We need the pedestal that carries a robot arm's lowest servo above its base plate. Heights are from the plate's top face.

- Plate: 122 mm square, with a recess 97 mm across and 2.5 deep. Eight M5 screws come from below on a 110 mm circle, the first at 22.5°, and a 3 mm dowel at 0°.
- Servo: 88 mm across, its rear end at 58.5. Eight M4 threads on an 81 mm circle, at 30° and 60° in each quadrant, begin at 68.7; a 3 mm dowel sits at 90°. A 69 mm brake and a board with plugs hang below it, down to 28.
- Supply connector at 180°: 26 mm square flange, seated 57.5 from the axis at height 18.5. Its 19 mm body reaches 12 inward; four M3 screws on a 19.8 mm square.

It takes up to 157 Nm, as twist and as tilt, indoors. Stay within the plate's outline. 200 a year.

The piece is round apart from one connector, so I turn it from thick 6061-T6 tube, then mill the connector's seat and drill the bolt circles. It is tumbled and anodised black.

A 96.8 mm spigot, 2 mm deep, centres it in the plate. The bore is 94 mm and the outside 120, which leaves a 13 mm wall for the M5 threads.

At the top a recess 1 mm deep centres the servo. The opening is 72 mm, so the 69 mm brake passes. The M4 heads bear from below at height 43.8, under 14.7 mm of metal. Screws 35 mm long then reach 78.8 and engage 10.1 mm of thread.

Outside, the bell narrows from 120 to 88.8 mm through radii of 18 and 12 mm. A flat 2.5 mm deep gives the square connector flange a true seat.

CAD program (OpenSCAD, mm):

```openscad
// Base bell. z = 0 is the base plate's underside, so every level here is 10 more than the brief's height above the plate's top face.

$fn = 96;
eps = 0.01;

PILOT = 1;  // depth of the recess that centres a servo's rear or its output flange
SLIP = 0.04;  // play of a pilot or a bonded seat, on the diameter
LEAD = 0.3;  // lead-in chamfer
PITCHES = [[2, 0.4], [3, 0.5], [4, 0.7], [5, 0.8], [6, 1]];
CLEARS = [[2, 2.4], [3, 3.4], [4, 4.5], [5, 5.5], [6, 6.6]];
HEAD_ROOM = 0.3;  // a sunk head lies this far under the face

function spaced(count, first = 0) = [for (k = [0 : count - 1]) first + k * 360 / count];

PAIRED = [for (a = spaced(4), b = [30, 60]) a + b];  // eight holes that leave the way free for a bracket's wall

DOWEL_HOLE = 3.6;
DOWEL_FREE = 0.02;

// The large servo, which stands in the bell
od = 88;
wall = 10;
opening = 72;
dowel = 3;
dowel_at = 90;
rear_m = 4;
rear_length = 25;
rear_r = 40.5;
rear_seat = rear_m + HEAD_ROOM - wall;

PLATE = 122;
PLATE_T = 10;
BELL_D = 120;
BELL_SHOULDER = 45.5;
BELL_NECK = 60;
BELL_TOP = 69.5;
BELL_BORE = 94;
BELL_SPIGOT = 2;
BELL_SCREW_LENGTH = 35;
BELL_RECESS = 97;
BELL_PLAY = 0.2;
PLATE_M = 5;
PLATE_R = 55;
PLATE_GRIP = 7.3;
LIP = 0.4;  // rim of the recess that centres a servo in the bell and the collar
INLET_Z = 28.5;
INLET_SEAT = 57.5;
INLET_FLANGE = 26;
INLET_HOLES = 19.8;
INLET_BODY = 19;
INLET_GRIP = 5;
INLET_DEPTH = 12;

BELL_SEAT = BELL_TOP + rear_seat + rear_length - BELL_SCREW_LENGTH;

function xy(p) = [p[0], p[1]];
function unit(v) = v / norm(v);

// Points of an arc of radius r that rounds the corner b, whose sides run along u and v.
function arc(b, u, v, r) =
    let (
        steps = ceil(2 * sqrt(r)),
        half = acos(u * v) / 2,
        centre = b + unit(u + v) * r / sin(half),
        start = b + u * r / tan(half) - centre,
        first = atan2(start[1], start[0]),
        turn = sign(cross(v, u)) * (180 - 2 * half)
    )
    [for (k = [0 : steps]) let (a = first + turn * k / steps) centre + r * [cos(a), sin(a)]];

function worked(a, b, c, size) =
    let (u = unit(a - b), v = unit(c - b))
    size > 0 ? [b + u * size, b + v * size] : arc(b, u, v, -size);

// A half section. A corner is [r, z], [r, z, chamfer] or [r, z, -fillet radius].
module half_section(corners) {
    n = len(corners);
    polygon([
        for (i = [0 : n - 1])
            let (c = corners[i])
            each len(c) > 2
                ? worked(xy(corners[(i + n - 1) % n]), xy(c), xy(corners[(i + 1) % n]), c[2])
                : [c]
    ]);
}

// Places on a circle, on a face that looks along +z (way 1) or -z (way -1).
module facing(r, angles, z, way = 1) {
    for (a = angles)
        translate([r * cos(a), r * sin(a), z])
            rotate([way > 0 ? 0 : 180, 0, 0])
                children();
}

module drilled(d, depth) {
    translate([0, 0, -depth])
        cylinder(d = d, h = depth + eps, $fn = d > 10 ? 96 : 32);
}

// Depth of the full thread and of the core hole, for a screw that engages grip.
function tap_depth(m, grip) = round(10 * (grip + 1.5 * lookup(m, PITCHES) + 0.05)) / 10;

module tapped(m, grip) {
    thread = tap_depth(m, grip);
    core = tap_depth(m, thread);
    core_r = (m - lookup(m, PITCHES)) / 2;
    rotate_extrude($fn = 32)
        polygon([
            [0, -core], [core_r, -core], [core_r, -thread],
            [m / 2, -thread], [m / 2, eps], [0, eps]
        ]);
}

module inlet_screws() {
    for (y = [-INLET_HOLES / 2, INLET_HOLES / 2], z = [-INLET_HOLES / 2, INLET_HOLES / 2])
        translate([-INLET_SEAT, y, INLET_Z + z])
            rotate([0, -90, 0])
                children();
}

module inlet_flat() {
    translate([0, INLET_Z])
        offset(r = 3.5, $fn = 48)
            square(INLET_FLANGE + 3 - 2 * 3.5, center = true);
}

r = BELL_D / 2;
bore = BELL_BORE / 2;
low = PLATE_T - BELL_SPIGOT;

module body() {
    rotate_extrude($fn = 120)
        half_section([
            [bore, low],
            [(BELL_RECESS - BELL_PLAY) / 2, low, LEAD],
            [(BELL_RECESS - BELL_PLAY) / 2, PLATE_T],
            [PLATE / 2 - 0.1, PLATE_T],
            [PLATE / 2 - 0.1, PLATE_T + 0.4],
            [r, PLATE_T + 1.5, -2],
            [r, BELL_SHOULDER, -18],
            [od / 2 + LIP, BELL_NECK, -12],
            [od / 2 + LIP, BELL_TOP],
            [od / 2 + SLIP / 2, BELL_TOP],
            [od / 2 + SLIP / 2, BELL_TOP - PILOT],
            [opening / 2, BELL_TOP - PILOT, LEAD],
            [opening / 2, BELL_SEAT],
            [od / 2 + 1, BELL_SEAT],
            [bore, BELL_SEAT - 4]
        ]);
}

module cuts() {
    // Servo's screws and dowel
    facing(rear_r, PAIRED, BELL_TOP - PILOT)
        drilled(lookup(rear_m, CLEARS), BELL_TOP - PILOT - BELL_SEAT + eps);
    facing(rear_r, [dowel_at], BELL_TOP - PILOT)
        drilled(dowel + DOWEL_FREE, DOWEL_HOLE);

    // Base plate's screws and dowel
    facing(PLATE_R, spaced(8, 22.5), PLATE_T, -1)
        tapped(PLATE_M, PLATE_GRIP);
    facing(PLATE_R, [0], PLATE_T, -1)
        drilled(dowel + DOWEL_FREE, DOWEL_HOLE);

    // Inlet
    translate([-INLET_SEAT - 5, 0, 0])
        rotate([90, 0, 90])
            linear_extrude(5)
                inlet_flat();
    translate([-INLET_SEAT, 0, INLET_Z])
        rotate([0, -90, 0])
            drilled(INLET_BODY + 0.5, INLET_DEPTH);
    inlet_screws()
        tapped(3, INLET_GRIP);
}

difference() {
    body();
    cuts();
}
```
